Job: tie together the tops of two fence posts at the front of an inspection machine. The space below stays open for the inspector, so there is no support in between.

Datum is the midpoint between the posts, at their top, 2,087 mm above the floor. The posts are 40 mm square, centred 1,390 mm to each side. Plastic corner connectors join them to the rail: each has a 5 mm collar against the post's inner face, then a spigot 32 mm square and 40 mm long. The spigot's middle lies 20 mm below the post's top.

Two diagonal braces end in shoes that drop over the rail from above. The shoes are 40.8 mm wide inside, and each is held by a horizontal M6 screw 1,083 mm from the middle and 14.5 mm below the top. Someone may pull on the middle with 300 N. Indoors; 50 a year.

The connectors and the brace shoes both suit a 40 mm square tube with 4 mm walls, so what remains is to check the span. The rail is 2 x (1,390 - 20 - 5) = 2,730 mm long. Under its own 12 kg it sags about 1.2 mm. A 300 N pull at the middle adds 5.1 mm and 35 MPa, so no middle post is needed.

It is sawn square from S235 tube, so its ends sit flat on the connectors' collars. Nothing is welded to it, and it can be lifted off. Two 6.6 mm holes pass right through from front to back, 1,083 mm from the middle. They lie 5.5 mm above the tube's centreline to meet the shoes' screws. They are drilled in a jig, and the rail is then powder coated.

The part in CadQuery (millimetres):

```python
"""Front rail, along x with z up. The origin is the middle of the tube, 20 mm below the datum at the posts' top."""

import cadquery as cq

SIDES = (-1, 1)
CLEAR = {4: 4.5, 5: 5.5, 6: 6.6, 8: 9, 10: 11, 12: 13.5, 16: 17.5}
POST_TUBE = (40, 40, 4, 5)
GUARD_TUBE = (25, 25, 3, 4)
POST_X = 1390
POST_Y = 990
POST_TOP = 2087
POST_W = POST_TUBE[0]
CONNECTOR_T = 5
GUARD = GUARD_TUBE[0]
GUARD_TOP = 2085
GUARD_X = POST_X + (POST_W - GUARD) / 2
SADDLE_T = 3
SADDLE_PLAY = 0.4
BRACE_Z = GUARD_TOP - GUARD / 2
FRONT_BRACE_Y = -668
SADDLE_FACE_X = GUARD_X - GUARD / 2 - SADDLE_PLAY - SADDLE_T
FRONT_BRACE_RUN = POST_Y - POST_W / 2 - SADDLE_PLAY - SADDLE_T + FRONT_BRACE_Y


def box_tube(length, w, h, wall, r):
    bore = cq.Workplane().box(length, w - 2 * wall, h - 2 * wall).edges("|X").fillet(r - wall)
    return cq.Workplane().box(length, w, h).edges("|X").fillet(r).cut(bore)


at = SADDLE_FACE_X - FRONT_BRACE_RUN
holes = (
    cq.Workplane("XZ")
    .pushPoints([(s * at, BRACE_Z - POST_TOP + POST_W / 2) for s in SIDES])
    .circle(CLEAR[6] / 2)
    .extrude(POST_W, both=True)
)

result = box_tube(2 * (POST_X - POST_W / 2 - CONNECTOR_T), *POST_TUBE).cut(holes)
```
